A drone's petrol tank hangs on a cover that closes a 280 × 230 mm opening in the belly. We need what the cover screws to. The belly is a given double-curved surface, a 1.3 mm ASA skin, and the 1.4 mm cover must end flush with it.

From the opening's centre: the tank, 244 mm wide and 196 mm long, is lowered straight through on the same centre. A 3 mm plywood wall crosses 118 to 121 mm ahead and should stand on this part. Side ribs are 165 mm away and the next spar is 130 mm behind. Full tank and cover weigh 3.7 kg, and landings reach 12 g. The cover comes off for service; 2.9 × 9.5 mm tapping screws hold it. Sixty a year, -40 to +50 °C.

The part has to follow a double curve, hold screws that are undone often, and leave the tank's way clear. A plywood ring would be flat and too thin for threads, so this is sintered PA12, shaped to the inside of the skin.

It is a 1.6 mm flange. Outside the opening 7 mm is bonded behind the skin, and inside it a 13 mm ledge carries the cover. That leaves 254 × 204 mm clear: 5 mm beside the tank and 4 mm at each end.

At 12 g the tank pulls with 3.7 × 118 = 437 N. Ten screws share it, 44 N each. Over the bond of about 7,000 mm² that presses the flange onto the skin with under 0.1 MPa. But the screws pull 10.5 mm inboard of the bond's middle, and so prise at its outer edge. They stand some 90 to 110 mm apart, and the thin flange spreads each pull at about 45°, over 7.5 + 2 × 10.5 = 28.5 mm of bond: 44 × 10.5 / (28.5 × 7² / 6) = 2.0 MPa, or about 1.8 MPa less the 0.2 MPa of pressure there. A structural adhesive on roughened PA12 holds over twice that. Each screw has a 7.5 mm boss with a 2.3 mm pilot, reaching 10.5 mm in from the outer surface. The bosses stand square to the skin, so those at the sides lean inward and reach up to 1 mm past the ledge; the tank still passes them with just under 4 mm to spare. The plywood wall stands on the front flange.

CAD program (build123d, mm):

```python
"""Middle frame, drawn where it sits in the aircraft: x to the left, y aft from the tip of the nose, z up. The opening's centre is at x = 0, y = 1175."""

import math
from build123d import *

UP, DOWN = 1, -1  # the upper and the lower skin
BOND = 0.1  # glue line
SEAM = 0.6  # gap round a cover
ROOT_X, ROOT_LE, ROOT_TE = 510, 660, 1420  # the wing joint
LE_SWEEP, TE_SWEEP, TAIL_SWEEP = 28, 18.8, 26.7
DIHEDRAL, WASHOUT = 1.8, 40  # degrees; rise of the trailing edge at the tip, mm
TIP_CAMBER = 5  # more camber at the tip, so that the wing trims at its cruising lift with level elevons
TIP_X = 2480
RAKE_X, RAKE_SLOPE, RAKE_BLEND = 2350, 0.54, 28  # where the leading edge sweeps further back, by how much, and how gently
THICK, CAMBER, REFLEX = 0.11, 0.17, 0.72  # thickness and reflexed camber line
TE_HALF = 1.4  # half the trailing edge's thickness
BODY_SKIN = 1.3
APEX = 100  # the two sides' edges round into each other within this of the centreline
STRAKE = [(-60, 165), (0, 185), (60, 165), (105, 130), (135, 88), (150, 54), (158, 37), (168, 24), (181, 14), (195, 8), (212, 3), (240, 0), (600, 0)]  # x, edge ahead of the straight leading edge
KEEL = [(200, 120, 106, 4.2), (436, 109, 118, 4.2), (500, 102, 131, 3.5), (560, 96, 155, 2.8), (670, 89, 210, 2.4), (850, 82, 226, 2.8), (1060, 76, 224, 3.3), (1290, 68, 190, 3.2), (1450, 68, 182, 3.1), (1700, 68, 176, 3.1)]  # y, depth, half width, fullness
CROWN = [(200, 98, 150, 2.6), (436, 102, 156, 2.6), (560, 105, 190, 2.8), (700, 105, 235, 3), (1060, 98, 240, 3.4), (1290, 86, 212, 4), (1450, 72, 184, 4), (1700, 60, 176, 4)]  # the same on top
FIN_LENGTH = 258
FIN_ROOT, FIN_TIP = (1880, 2140), (2250, 2408)  # leading and trailing edge of the straight blade
FIN_THICK = 0.09
CLEAR = {3: 3.4, 4: 4.5, 5: 5.5, 6: 6.6}  # ISO 273 clearance holes
TAPPING_LENGTH = 9.5
PILOT = 2.3
BOSS = 7.5
MIDDLE_PANEL = (-140, 140, 1060, 1290, 4, 3)
RADIO_PLATE = (-462, -229, 989, 1279, 4, 5)
POWER_PANEL = (229, 462, 989, 1279, 4, 5)
BATTERY_PANEL = (-431, -273, 760, 913, 4, 4)
AVIONICS_PANEL = (-75, 75, 490, 606, 3, 3)
REAR_PANEL = (-100, 100, 1322, 1430, 4, 2)
PANEL_CORNER, SCREW_INSET, FRAME_LAP, FRAME_T, LEDGE = 6, 7, 7, 1.6, 13
PLATE_T, POWER_PLATE_T, POWER_PLATE_SUNK = 1.5, 1, 1.8  # the two aluminium covers; the power panel's seat under the skin


def tan(degrees):
    return math.tan(math.radians(degrees))


def sin(degrees):
    return math.sin(math.radians(degrees))


def cos(degrees):
    return math.cos(math.radians(degrees))


def ease(t):
    t = min(max(t, 0), 1)
    return t * t * (3 - 2 * t)


def spaced(a, b, count):
    return [a + (b - a) * k / (count - 1) for k in range(count)]


def read(rows, at, column=1):
    """A fair curve through a column of a table, which never overshoots its rows."""
    k = max(min(sum(row[0] <= at for row in rows) - 1, len(rows) - 2), 0)
    near = (max(k - 1, 0), k, min(k + 1, len(rows) - 2))
    before, here, after = ((rows[i + 1][column] - rows[i][column]) / (rows[i + 1][0] - rows[i][0]) for i in near)
    p, q = (2 * rate * here / (rate + here) if rate * here > 0 else 0 for rate in (before, after))
    step = rows[k + 1][0] - rows[k][0]
    t = (at - rows[k][0]) / step
    return rows[k][column] + step * (here * t * t * (3 - 2 * t) + p * t * (1 - t) ** 2 + q * t * t * (t - 1))


def half_thickness(u):
    """The NACA four-digit thickness at u of the chord, for a section as thick as it is long."""
    u = max(u, 0)
    return 5 * (0.2969 * math.sqrt(u) - 0.126 * u - 0.3516 * u**2 + 0.2843 * u**3 - 0.1036 * u**4)


def aerofoil(y, front, rear, side):
    u = (y - front) / (rear - front)
    return (rear - front) * (THICK * half_thickness(u) + side * CAMBER * u * (1 - u) * (REFLEX - u)) + TE_HALF * u


def outboard(x):
    """The distance from the centreline, rounded off where the two sides meet."""
    return abs(x) if abs(x) > APEX else (x * x + APEX**2) / (2 * APEX)


def leading_edge(x):
    return ROOT_LE + (outboard(x) - ROOT_X) * tan(LE_SWEEP)


def trailing_edge(x):
    return ROOT_TE + (x - ROOT_X) * tan(TE_SWEEP)


class Surface:
    """One side of a streamlined body: a height over its chord surface, between a front and a rear edge."""

    points, seam = 25, BOND  # half the joint between the two sides

    def __init__(self, side):
        self.side = side

    def chord_z(self, x, y):
        return 0

    def sunk(self, x, y, depth):
        """The height of the surface that lies depth under this one."""
        h, step = self.height(x, y), 1e-3
        if not depth:
            return h
        steep = math.hypot(1, (self.height(x + step, y) - h) / step, (self.height(x, y + step) - h) / step)
        return math.sqrt(max(h * h - 2 * depth * h * steep + depth * depth, 0)) if h > depth else 0

    def at(self, x, y, depth=0):
        return Vector(x, y, self.chord_z(x, y) + self.side * max(self.sunk(x, y, depth), self.seam))

    def plane(self, x, y, depth=0):
        """The tangent plane there, its z pointing out of the aircraft."""
        along, aft = self.at(x + 1, y) - self.at(x - 1, y), self.at(x, y + 1) - self.at(x, y - 1)
        return Plane(self.at(x, y), along, along.cross(aft) * self.side).offset(-depth)

    def seat(self, x, y, r, depth=0):
        """The plane on which a flange of radius r comes to rest: on the skin or, given the skin's depth, behind it."""
        plane = self.plane(x, y, depth)
        rim = (plane.from_local_coords((r * cos(a), r * sin(a))) for a in range(0, 360, 30))
        rises = [0, *(plane.to_local_coords(self.at(p.X, p.Y, depth)).Z for p in rim)]
        return plane.offset(min(rises) if depth else max(rises))

    def nose(self, x, depth):
        ahead, behind = self.front(x), self.front(x) + 40
        for _ in range(30 if depth else 0):
            middle = (ahead + behind) / 2
            ahead, behind = (ahead, middle) if self.sunk(x, middle, depth) else (middle, behind)
        return ahead

    def line(self, x, depth=0, short=0):
        """Points from nose to tail, closer together round the nose."""
        front, rear = self.nose(x, depth), self.rear(x) - short
        return [self.at(x, front + (rear - front) * (1 - cos(a)) / (1 - cos(130)), depth) for a in spaced(0, 130, self.points)]


class Body(Surface):
    """The centre body: the wing's aerofoil, drawn forward into the strakes and swelling into keel and crown."""

    points = 41

    def front(self, x):
        return leading_edge(x) - read(STRAKE, abs(x))

    def rear(self, x):
        return ROOT_TE + (ROOT_X - outboard(x)) * tan(TAIL_SWEEP)

    def height(self, x, y):
        x = abs(x)
        wing = aerofoil(y, leading_edge(x) - read(STRAKE, x) * ease((900 - y) / 380), self.rear(x), self.side)
        if self.side == DOWN:
            wing *= 1 - 0.6 * ease((620 - y) / 220) * ease((280 - x) / 140)  # the strakes are flat underneath
        swell, width, full = (read(CROWN if self.side == UP else KEEL, y, column) for column in (1, 2, 3))
        blend = max(1 - (x / width) ** full, 0) ** 2.5 * ease((y - self.front(x)) / 120)
        return wing + (swell - wing) * blend


class Wing(Surface):
    """The left outer wing, with dihedral, washout and a raked tip."""

    def front(self, x):
        return leading_edge(x) + RAKE_SLOPE * RAKE_BLEND * math.log1p(math.exp((x - RAKE_X) / RAKE_BLEND))

    def rear(self, x):
        return trailing_edge(x)

    def height(self, x, y):
        return aerofoil(y, self.front(x), self.rear(x), self.side)

    def chord_z(self, x, y):
        u = (y - self.front(x)) / (self.rear(x) - self.front(x))
        return (x - ROOT_X) * (tan(DIHEDRAL) + u * (WASHOUT + 4 * TIP_CAMBER * (1 - u)) / (TIP_X - ROOT_X))


class Fin(Surface):
    """The straight blade of a tip fin, laid flat: x runs from the bend to the tip."""

    def front(self, x):
        return FIN_ROOT[0] + (FIN_TIP[0] - FIN_ROOT[0]) * x / FIN_LENGTH

    def rear(self, x):
        return FIN_ROOT[1] + (FIN_TIP[1] - FIN_ROOT[1]) * x / FIN_LENGTH

    def height(self, x, y):
        chord = self.rear(x) - self.front(x)
        u = (y - self.front(x)) / chord
        return chord * FIN_THICK * half_thickness(u) + TE_HALF * u


BODY, WING, FIN = ({side: kind(side) for side in (UP, DOWN)} for kind in (Body, Wing, Fin))
BACK, BELLY = BODY[UP], BODY[DOWN]


def fair(points):
    return Edge.make_spline(points, parameters=list(range(len(points))))


def sheet(lines):
    return Shell.make_loft([Wire([fair(points)]) for points in lines], ruled=len(lines) == 2).face()


def between(outer, inner):
    """The solid between two sheets whose edges correspond."""
    rims = [Face.make_surface_from_curves(a, b) for a, b in zip(outer.edges(), inner.edges())]
    return Solid(Shell([outer, inner, *rims])).fix()


def patch(surface, x0, x1, y0, y1, outer, inner, step=14):
    """The layer between two depths under a surface, over a rectangle."""
    ys = spaced(y0, y1, max(round((y1 - y0) / 30), 5))
    xs = spaced(x0, x1, max(round((x1 - x0) / step / 2), 2) * 2)
    return between(*(sheet([[surface.at(x, y, depth) for y in ys] for x in xs]) for depth in (outer, inner)))


THROUGH = Plane.XY.offset(-300)  # sketches that are cut through the whole aircraft start here
DEEP = 600


def rounds(places, d, z0, z1, mode=Mode.ADD):
    """A cylinder from z0 to z1 on the z axis of each place."""
    with Locations(*places), Locations((0, 0, (z0 + z1) / 2)):
        Cylinder(d / 2, abs(z1 - z0), mode=mode)


def holes(places, d, z0, z1):
    rounds(places, d, z0, z1, Mode.SUBTRACT)


def shifted(plane, x=0, y=0, z=0, turn=0):
    return Plane(plane.location * Location((x, y, z), (0, 0, turn)))


def flipped(plane, z=0):
    return Plane(plane.offset(z).origin, plane.x_dir, -plane.z_dir)


def on(plane, points, z=0):
    return [shifted(plane, x, y, z) for x, y in points]


class Panel:
    """A screwed cover that lies flush in a skin, on a frame that is bonded behind the opening."""

    def __init__(self, surface, sizes, wall=BODY_SKIN, thick=BODY_SKIN + BOND):
        self.surface, self.wall, self.thick, self.sizes = surface, wall, thick, sizes
        x0, x1, y0, y1, across_count, along_count = sizes
        self.centre = ((x0 + x1) / 2, (y0 + y1) / 2)
        xs, ys = spaced(x0 + SCREW_INSET, x1 - SCREW_INSET, across_count), spaced(y0 + SCREW_INSET, y1 - SCREW_INSET, along_count)
        self.spots = [(x, y) for x in xs for y in ys if x in (xs[0], xs[-1]) or y in (ys[0], ys[-1])]
        self.screws = [surface.plane(x, y) for x, y in self.spots]

    def prism(self, grow=0, corner=0):
        x0, x1, y0, y1 = self.sizes[:4]
        with BuildPart() as prism:
            with BuildSketch(THROUGH), Locations(self.centre):
                RectangleRounded(x1 - x0 + 2 * grow, y1 - y0 + 2 * grow, corner or max(PANEL_CORNER + grow, 2))
            extrude(amount=DEEP)
        return prism.part

    def layer(self, outer, inner, grow):
        x0, x1, y0, y1 = self.sizes[:4]
        with BuildPart() as layer:
            add(patch(self.surface, x0 - 12, x1 + 12, y0 - 12, y1 + 12, outer, inner))
            add(self.prism(grow), mode=Mode.INTERSECT)
        return layer.part

    def cover(self):
        with BuildPart() as cover:
            add(self.layer(0, self.thick, -SEAM))
            holes(self.screws, CLEAR[3], -3, 1)
        return cover.part

    def frame(self, ledge, corner=0):
        top = self.wall + BOND
        with BuildPart() as frame:
            add(self.layer(top, self.thick + FRAME_T, FRAME_LAP))
            add(self.prism(-ledge, corner), mode=Mode.SUBTRACT)
            if self.thick > top:
                add(self.layer(-1, self.thick, 0), mode=Mode.SUBTRACT)
            rounds(self.screws, BOSS, -TAPPING_LENGTH - 1, -self.thick - 0.3)
            holes(self.screws, PILOT, -TAPPING_LENGTH - 2, 0)
        return frame.part


class Plate(Panel):
    """A flat aluminium cover in the belly, which is the heat sink of what it carries; its frame has a flat seat, so deep under the skin."""

    def __init__(self, sizes, thick, sunk=BODY_SKIN):
        super().__init__(BELLY, sizes, thick=thick)
        self.plane = BELLY.plane(*self.centre, sunk)
        self.holes = self.local(self.spots)
        self.screws = on(self.plane, self.holes, thick)

    def local(self, spots):
        return [(x - self.centre[0], self.centre[1] - y) for x, y in spots]

    def inside(self, spot, z=0, turn=0):
        """A place over the inner face."""
        return shifted(flipped(self.plane), spot[0] - self.centre[0], spot[1] - self.centre[1], z, turn)

    def outline(self, grow):
        x0, x1, y0, y1 = self.sizes[:4]
        RectangleRounded(x1 - x0 + 2 * grow, y1 - y0 + 2 * grow, max(PANEL_CORNER + grow, 2))

    def cover(self, screws=(), clinched=()):
        """clinched: the diameter and the places of each kind of stud or standoff."""
        with BuildPart() as plate:
            with BuildSketch():
                self.outline(-SEAM)
                pierce([*self.holes, *screws], CLEAR[3])
                for d, places in clinched:
                    pierce([tuple(self.plane.to_local_coords(place.origin))[:2] for place in places], d)
            extrude(amount=self.thick)
        return plate.part

    def frame(self, ledge):
        top, seats = self.wall + BOND, on(self.plane, self.holes)
        with BuildPart() as frame:
            add(self.layer(top, top + FRAME_T, FRAME_LAP))
            add(self.prism(-3), mode=Mode.SUBTRACT)
            for grow, depth, mode in ((-SEAM, -6, Mode.ADD), (-0.1, 6, Mode.SUBTRACT), (-ledge, -7, Mode.SUBTRACT)):
                with BuildSketch(self.plane):
                    self.outline(grow)
                extrude(amount=depth, mode=mode)
            rounds(seats, BOSS, -TAPPING_LENGTH, 0)
            holes(seats, PILOT, -TAPPING_LENGTH, 0)
        return frame.part


PANELS = {
    "middle": Panel(BELLY, MIDDLE_PANEL), "radio": Plate(RADIO_PLATE, PLATE_T), "power": Plate(POWER_PANEL, POWER_PLATE_T, POWER_PLATE_SUNK), "battery": Panel(BELLY, BATTERY_PANEL),
    "avionics": Panel(BACK, AVIONICS_PANEL), "rear": Panel(BACK, REAR_PANEL),
}


def pierce(points, d):
    with Locations(*points):
        Circle(d / 2, mode=Mode.SUBTRACT)


def behind(web, x, gap):
    """The point of the plan, at station x, that lies so far behind a web's rear face."""
    face = web.plane.offset(-gap)
    return x, face.origin.Y + (x - face.origin.X) * face.x_dir.Y / face.x_dir.X


def ahead(web, x, gap=BOND):
    return behind(web, x, -web.thick - gap)


result = PANELS['middle'].frame(LEDGE)
```
